- White cover for the back of a hotel robot's body, below and beside its advertising screen.
- Datum: on the floor, midway between the drive wheels; x runs backward, z up.
- Styled skin, full ovals: rear at x = 252, 247, 238 and half width 255, 246, 228 at z = 230, 440, 650. Lower edge at about z = 238.
- Screen: glass through x = 220, z = 330, leaning 4.2° forward; visible window up to 294 mm wide, from z = 332 up. The cover is bonded to the glass on 0.5 mm of foam tape, which is not drawn.
- A dark band on each side bounds the cover, from x = −76 at the foot up to the screen's side at z = 650.
- Floor plate: top at z = 243, M4 threads at (209, ±90) and (−48, ±222).
- Key lock: at y = 0, z = 288; barrel 22 mm, 20 mm across two flats. A wrong key must not turn it.
- Indoors; wiped with cleaner. 2,400 a year.

A double-curved cover at 2,400 a year is an ABS moulding, here with 3 mm walls that thin to 1.6 mm at the lower edge.

Round the screen the wall turns in to the glass as a reveal that flares 18°, so it releases from the mould. Along the bands the edge turns in with an 8 mm deep bevel.

Four lugs stand on the floor plate. Each has a 4 mm thick foot, 16 x 28 mm, under a web, with two ribs to the wall, 1 mm thick at the foot. The webs lean 3.5° because the mould's halves shut on each other there. The room above each foot is open, so the screws go in from above. Their 5.4 mm holes give M4 screws 0.7 mm all round for the moulding's tolerance.

The lock's hole is drilled and broached after moulding: 22.2 mm, with flats 20.2 mm apart. The flats hold the barrel against a wrong key, where a round hole would rely on the nut alone.

Inside corners are rounded 1.6 mm. The roots of the lugs' ribs and webs are drawn sharp, and a note on the drawing has the mould maker round them 0.5 mm. A sharp root would start cracks, and a much larger round would gather plastic behind the white skin.

The ribs grow thicker upward, so they start thin and steep. Ribs 2 mm thick at the foot, with 0.5° on each face, would reach 2 + 2 x 82 x tan 0.5° = 3.4 mm under the screen, 82 mm up. That is more than the 3 mm wall, and sink marks would show on the white skin. From 1 mm at the foot, with 0.25° on each polished face, they reach 1 + 2 x 82 x tan 0.25° = 1.7 mm there. On the side lugs, where they run up to about 112 mm, they stay just under 2 mm, two thirds of the wall.

The reveal as drawn ends on the glass itself, which leaves no room for the foam tape. Before the mould is made, the faces toward the glass must be cut back 0.5 mm.

The part in build123d (millimetres):

```python
"""Rear shell."""

import math
from functools import cache
from itertools import accumulate
from build123d import *

WALL = 3
FRONT_FULLNESS, REAR_FULLNESS = 2.5, 3.1
BODY = ((230, -242, 252, 255), (440, -238, 247, 246), (650, -198, 238, 228), (860, -120, 214, 196))
BODY_Z = 238
TUCK, TUCK_HEIGHT = 1.4, 14
DRAFT, SHUT_OFF = 1, 3.5  # the lean of a moulded wall, and of an edge from which the mould's halves shut on each other
INSIDE_ROUND = 1.6  # in the corners between walls; the lugs' roots are drawn sharp, and rounded 0.5 by a note on the drawing
BEVEL_DEPTH, LIP_DEPTH = 8, 10
UPPER_EDGE = ((-47, 230), (-38, 243), (-31, 262), (-26.5, 291), (-21.5, 336), (-11.7, 433), (0.4, 523), (15.4, 597), (28.2, 645), (39.5, 680), (46.5, 699), (51.5, 720), (56, 752))
UPPER_CREASE = ((-52, 238), (-43, 254), (-36, 272), (-31.5, 298), (-26.5, 344), (-16.5, 444), (-3.5, 540), (12.5, 619), (26, 669), (37.5, 703), (44, 721), (48.5, 740), (52.5, 770))
LOWER_EDGE = ((-18.5, 228), (-17.3, 262), (-14.6, 301), (-10.3, 344), (-4.6, 392), (8.8, 492), (22.4, 565), (34, 609), (44.7, 640), (49.6, 650), (53, 647), (58, 628))
LOWER_CREASE = ((-14.5, 226), (-13.2, 260), (-10.5, 297), (-6.2, 339), (-0.8, 385), (11.5, 480), (24.3, 551), (35.5, 594), (45.6, 625), (49.8, 634), (52.3, 632), (56.5, 615))
FOOT_CORNER = 18
GLASS_X, GLASS_Z, GLASS_LEAN = 220, 330, 4.2
WINDOW = ((0, 2), (60, 2.5), (108, 5), (129, 14), (138, 40), (143, 110), (146, 230), (147, 325), (142, 415), (134, 492), (126, 516), (104, 527), (55, 530), (0, 531))
WINDOW_FLARE = 18
WIDE_CLEAR = 5.4
FLOOR_Z, PLATE = 240, 3
FLOOR_TOP = FLOOR_Z + PLATE
REAR_LUGS = ((209.3, -90, 0), (209.3, 90, 0), (-48, -222, -90), (-48, 222, 90))
LUG_SIZE, LUG_HEIGHT, LUG_ROOM, LUG_RISE, LUG_REACH = (16, 28), 4, 6, 160, 60
RIB, RIB_DRAFT = 1, 0.25  # at the foot; the ribs thicken upward, and stay under two thirds of the wall. Their faces are polished
LOCK_Z, LOCK_LEAN = 288, 1.4
LOCK_HOLE, LOCK_HOLE_FLATS = 22.2, 20.2  # the double-D cut-out of a 22 mm cam lock
UP = (0, 0, 1)


def tan(degrees):
    return math.tan(math.radians(degrees))


def polar(radius, degrees):
    return radius * math.cos(math.radians(degrees)), radius * math.sin(math.radians(degrees))


def between(rows, at):
    """The values of the smooth curve through all rows, at a place between them."""
    weights = [math.prod((at - b[0]) / (a[0] - b[0]) for b in rows if b is not a) for a in rows]
    return [sum(w * row[k] for w, row in zip(weights, rows)) for k in range(1, len(rows[0]))]


def skin_point(rows, angle, z, depth=0.0):
    """A point that lies depth under the skin; the angle runs from the left side toward the rear."""
    front, rear, half = between(rows, z)
    rates = [b - a for a, b in zip((front, rear, half), between(rows, z + 1))]
    front, rear, half = (v + way * depth * math.hypot(1, rate) for v, way, rate in zip((front, rear, half), (1, -1, -1), rates))
    across, along = polar(1, angle)
    fullness = REAR_FULLNESS if along > 0 else FRONT_FULLNESS
    reach = (abs(along) ** fullness + abs(across) ** fullness) ** (-1 / fullness)
    return Vector((front + rear) / 2 + (rear - front) / 2 * reach * along, -half * reach * across, z)


AROUND = [-90 + 11.25 * k for k in range(17)]


def hoop(left):
    """A closed outline from the points of its left half, front to rear."""
    ways = [Vector(0, left[1].Y, 0), Vector(0, -left[-2].Y, 0)]
    half = Edge.make_spline(left, ways, parameters=list(range(len(left))), scale=False)
    return Wire([half, half.mirror(Plane.XZ)])


def oval(rows, z, depth):
    return hoop([skin_point(rows, angle, z, depth) for angle in AROUND])


@cache
def hull(rows, depth, low, high):
    """The solid inside the skin, less depth, between two heights."""
    return Solid.make_loft([oval(rows, low + (high - low) * k / 4, depth) for k in range(5)])


def tapered(rows, *levels):
    """A solid with straight flanks through ovals (z, depth)."""
    return Solid.make_loft([oval(rows, z, depth) for z, depth in levels], ruled=True)


def slab(x, y, z):
    """A box between pairs of limits."""
    return Solid.make_box(x[1] - x[0], y[1] - y[0], z[1] - z[0], Plane((x[0], y[0], z[0])))


def peg(start, way, diameter, length, draft=0.0):
    """A round boss or core pin; it widens from start by draft."""
    plane = Plane(start, z_dir=way)
    if not draft:
        return Solid.make_cylinder(diameter / 2, length, plane)
    return Solid.make_cone(diameter / 2, diameter / 2 + length * tan(draft), length, plane)


def flared(plane, size, length, draft):
    """A rectangle on a plane, raised along its normal with flat sides; it widens by draft."""
    (x, y), grow = size, length * tan(draft)
    corner = Plane(plane.from_local_coords((-x / 2, y / 2)), x_dir=plane.x_dir, z_dir=-plane.y_dir)
    return Solid.make_wedge(x, length, y, -grow, -grow, x + grow, y + grow, corner)


GLASS = Plane((GLASS_X, 0, GLASS_Z), x_dir=(0, 1, 0), z_dir=(1, 0, tan(GLASS_LEAN)))


def drawn_out(points, y, draft):
    """Points of a line carried along y to a plane, and moved across the line by the draft."""
    steps = [Vector(b.X - a.X, 0, b.Z - a.Z).normalized() for a, b in zip([points[0], *points], [*points[1:], points[-1]])]
    return [Vector(p.X, y, p.Z) + Vector(-s.Z, 0, s.X) * ((y - p.Y) * tan(draft)) for p, s in zip(points, steps)]


@cache
def bevel_cutter(upper, sunk):
    """Takes the left band's place out of the upper or the lower shell, with the bevel along its edge; sunk gives the wall's inside."""
    edge, crease, way = (UPPER_EDGE, UPPER_CREASE, -1) if upper else (LOWER_EDGE, LOWER_CREASE, 1)
    outer = [skin_point(BODY, a + 1.3 * (b - a), z + 1.3 * (h - z), sunk - 0.3 * BEVEL_DEPTH) for (a, z), (b, h) in zip(edge, crease)]
    inner = [skin_point(BODY, a, z, sunk + BEVEL_DEPTH) for a, z in edge]
    corners = [(400, 770), (400, 150), (-220, 150)] if upper else [(400, 610), (400, 1000), (-400, 1000), (-400, 150), (-75, 150)]
    layers = []
    for line in (drawn_out(outer, -400, 0), outer, inner, drawn_out(inner, -100, way * DRAFT)):
        middle = sum(p.Y for p in line) / len(line)
        rest = [line[-1], *(Vector(x, middle, z) for x, z in corners), line[0]]
        spline = Edge.make_spline(line, parameters=paces(edge))
        layers.append(Wire([spline, *(Edge.make_line(a, b) for a, b in zip(rest, rest[1:]))]))
    return Solid.make_loft(layers, ruled=True)


def paces(points):
    return [0, *accumulate(math.hypot(4 * (b[0] - a[0]), b[1] - a[1]) for a, b in zip(points, points[1:]))]


@cache
def window_cutter(more, start):
    """The flared recess in front of the rear display, wider by more, from start off the glass."""
    points = [Vector(u, v) for u, v in WINDOW]
    run, ways = [0, *accumulate((b - a).length for a, b in zip(points, points[1:]))], [Vector(1, 0, 0), Vector(-1, 0, 0)]
    line = Edge.make_spline(points, ways, parameters=run, scale=False)
    outward = [line.tangent_at(p).cross(Vector(0, 0, 1)) for p in points]
    layers = []
    for rise in (start, 70):
        grown = [p + n * (more + rise * tan(WINDOW_FLARE)) + Vector(0, 0, rise) for p, n in zip(points, outward)]
        half = Edge.make_spline(grown, ways, parameters=run, scale=False)
        layers.append(GLASS * Wire([half, half.mirror(Plane.YZ)]))
    return Solid.make_loft(layers, ruled=True)


@cache
def tuck():
    """Tapers the outside of the lower edge in; the inside stays, so the wall thins there."""
    return tapered(BODY, (BODY_Z, TUCK), (BODY_Z + 2 * TUCK_HEIGHT, -TUCK), (900, -150))


def moulded(skin, core, zone):
    """A moulding: the skin's solid, hollowed by its core, and trimmed to its zone."""
    with BuildPart() as shell:
        add(zone)
        add(core, mode=Mode.SUBTRACT)
        add(skin, mode=Mode.INTERSECT)
    return shell.part


def rounded_cut(core, cutter, radius, parting=None):
    """A core or a skin less a cutter, with the edges rounded where the two meet. Edges on the parting plane stay sharp."""
    with BuildPart() as rest:
        add(core)
        add(cutter, mode=Mode.SUBTRACT)
        fillet([edge for edge in new_edges(core, cutter, combined=rest.part) if not (parting and parting.contains(edge @ 0.5, 0.01))], radius)
    return rest.part.solid()


def foot_corner(more, run):
    """What lies outside the round at the rear shell's two lower front corners, for a run along x."""
    centre = skin_point(BODY, LOWER_EDGE[1][0] - 0.2, BODY_Z + FOOT_CORNER, BEVEL_DEPTH) + Vector(FOOT_CORNER - 0.5, 0, 0)
    corner = slab((centre.X - FOOT_CORNER - 30, centre.X - FOOT_CORNER + run), (-330, 330), (BODY_Z - 10, centre.Z - 2))
    return corner.cut(peg((centre.X, -340, centre.Z + 0.5), (0, 1, 0), 2 * (FOOT_CORNER + more), 680))


def lug_planes():
    return [Plane((x, y, FLOOR_TOP), x_dir=polar(1, turn)) for x, y, turn in REAR_LUGS]


def lug_body(foot):
    """A wide foot on a leaning web, which two ribs tie to the wall."""
    depth, width = LUG_SIZE
    web = Plane(foot.from_local_coords((depth / 2, 0, LUG_HEIGHT)), z_dir=foot.x_dir - foot.z_dir * tan(SHUT_OFF))
    with BuildPart() as hollow:
        add(flared(foot, (4 * LUG_REACH, width - 2 * RIB), LUG_RISE, -RIB_DRAFT))
        split(bisect_by=web)
        fillet(hollow.edges().sort_by(SortBy.LENGTH)[-4:].sort_by(Axis(foot.origin, foot.x_dir))[:2], INSIDE_ROUND)
    with BuildPart() as lug:
        add(flared(foot.shift_origin(foot.from_local_coords(((LUG_REACH - depth) / 2, 0))), (LUG_REACH, width), LUG_RISE, RIB_DRAFT))
        add(hollow.part, mode=Mode.SUBTRACT)
    return lug.part


def lug_room(foot):
    """The free room over a lug's foot, which widens upward."""
    size = LUG_SIZE[0] + RIB, LUG_SIZE[1] + 2 * RIB
    with BuildPart() as room:
        add(flared(Plane(foot.from_local_coords((LUG_ROOM - size[0] / 2, 0, LUG_HEIGHT)), x_dir=foot.x_dir), size, 500, SHUT_OFF))
        fillet(room.edges().group_by(Axis.Z)[0].sort_by(Axis(foot.origin, foot.x_dir))[-1], INSIDE_ROUND)
    return room.part


@cache
def rear_shell_forms():
    def hands(sunk):
        return bevel_cutter(False, sunk), bevel_cutter(False, sunk).mirror(Plane.XZ)

    skin = hull(BODY, 0, 220, 660).cut(*hands(0)).cut(window_cutter(0, -6))
    core = rounded_cut(hull(BODY, WALL, 210, 665), window_cutter(WALL, 0), INSIDE_ROUND)
    for foot in lug_planes():
        core = core.cut(lug_body(foot)).fuse(peg(foot.offset(-1).origin, UP, WIDE_CLEAR, LUG_HEIGHT + 2))
        skin = skin.cut(lug_room(foot))
    core = core.cut(*(hand.cut(hull(BODY, LIP_DEPTH, 200, 675)) for hand in hands(WALL + 0.2)))
    return skin.cut(slab((-400, -100), (-300, 300), (100, 800))), core, tuck().cut(foot_corner(1, FOOT_CORNER))


def lock_plane():
    return Plane(skin_point(BODY, 90, LOCK_Z), x_dir=(0, 1, 0), z_dir=(1, 0, tan(LOCK_LEAN)))


def double_d(diameter, flats):
    with BuildSketch() as section:
        Circle(diameter / 2)
        Rectangle(flats, 2 * diameter, mode=Mode.INTERSECT)
    return section.sketch


with BuildPart() as shell:
    add(moulded(*rear_shell_forms()))
    with BuildSketch(lock_plane()):
        add(double_d(LOCK_HOLE, LOCK_HOLE_FLATS))
    extrude(amount=2 * WALL, both=True, mode=Mode.SUBTRACT)

result = shell.part
```
